It seals the rear cover of a servo motor against splashed coolant. All sizes in mm, from the motor's axis, seen from the front.

- It lies on a flat rim 3.8 wide. The rim's outer edge is a cross 128.7 over the arms, arms 78.7 wide, on a round of 125.7. Only at the top does the face run on past that cross, over a connector's pad 41.4 wide, to 68.5 above the axis.
- Four M4 screws at (58, 33) and its quarter-turn copies. Round each, the rim widens inward to a boss of radius 5.
- The cover has a pad 6.5 across at each screw, which keeps the faces 1.35 apart.
- The cover's edge lies 1.2 inside the rim's; its centring lip, 117.4 across, passes through the gasket.
- The cover is a 2.5 plate held only at those screws, so the gasket may push only lightly.
- It is reused after service.
- Yearly need: 6,000.

A plate held at four points cannot squeeze solid rubber evenly, so this is closed-cell sponge, 2 mm thick. In the 1.35 mm gap it is squeezed by a third. A steel-rule die cuts it in one piece.

The band runs inside the screws, so their holes need no seal of their own. It is 3.3 mm wide along the rim, from 0.8 mm inside the outer edge to 0.3 mm past the inner one, and just clears the cover's lip. At each screw it is notched to a radius of 3.5 mm, which clears the pad by 0.25, and a web of 3.2 mm goes round. Only 1.5 mm of that web lies on the boss, so these four places are the narrowest seal and the ones to watch in a splash test.

The model, in CadQuery:

```python
"""Cover gasket. It runs inside the screws."""

import math
import cadquery as cq

STOCK = 0.5
SPONGE_GASKET = 2.0
FLANGE = 130
REAR_LONG, ARM, REAR_BARREL_D, REAR_DRAFT = 48, 80, 127, 0.75
ARM_ROOT = 3
REAR_WALL = 3.8
ROOM_CORNER = 3
COVER_SCREW = (58, 33)
COVER_PAD_D = 6.5
GASKET_WEB = 3.2


def quarters(point):
    """A point and its three copies, a quarter turn apart."""
    x, y = point
    return [(x, y), (-y, x), (-x, -y), (y, -x)]


def lean(depth, angle):
    return depth * math.tan(math.radians(angle))


def cross(inset, edge, root=ARM_ROOT):
    """The body's outline: four arms on a barrel."""
    length, width = FLANGE - 2 * inset, ARM - 2 * inset
    barrel_r = REAR_BARREL_D / 2 - inset
    along_x = cq.Workplane("XY").rect(length, width).extrude(SPONGE_GASKET).edges("|Z").fillet(edge)
    along_y = cq.Workplane("XY").rect(width, length).extrude(SPONGE_GASKET).edges("|Z").fillet(edge)
    barrel = cq.Workplane("XY").circle(barrel_r).extrude(SPONGE_GASKET)
    return (
        along_x.union(along_y)
        .union(barrel)
        .edges("|Z")
        .filter(lambda e: abs(math.hypot(e.Center().x, e.Center().y) - barrel_r) < 0.01)
        .fillet(root)
    )


COVER_SCREWS = quarters(COVER_SCREW)
REAR_INSET = lean(REAR_LONG + STOCK, REAR_DRAFT)


def screw_corners(radius):
    """The corner of each arm that has a screw, out from that radius round the screw."""
    return (
        cq.Workplane("XY")
        .pushPoints([(x + math.copysign(radius, x), y + math.copysign(radius, y)) for x, y in COVER_SCREWS])
        .rect(4 * radius, 4 * radius)
        .extrude(SPONGE_GASKET)
        .edges("|Z")
        .fillet(radius)
    )


def notched_cross(inset, root, radius, corner):
    """The outline without its screw corners, the sharp ends of each notch rounded."""
    x, y = COVER_SCREW
    ends = quarters((x - radius, ARM / 2 - inset)) + quarters((FLANGE / 2 - inset, y - radius))
    return (
        cross(inset, ROOM_CORNER, root)
        .cut(screw_corners(radius))
        .edges("|Z")
        .filter(lambda e: any(math.hypot(e.Center().x - u, e.Center().y - v) < 0.01 for u, v in ends))
        .fillet(corner)
    )


def encoder_room(inset, boss_r):
    """The mouth of the rear bracket's hollow, with the bosses for the cover's screws."""
    return notched_cross(REAR_INSET + REAR_WALL + inset, ARM_ROOT + 1, boss_r, ROOM_CORNER - 1)


notch_r = COVER_PAD_D / 2 + 0.25
gasket = notched_cross(REAR_INSET + 0.8, ARM_ROOT, notch_r, 1.5).cut(encoder_room(0.3, notch_r + GASKET_WEB))

result = gasket
```
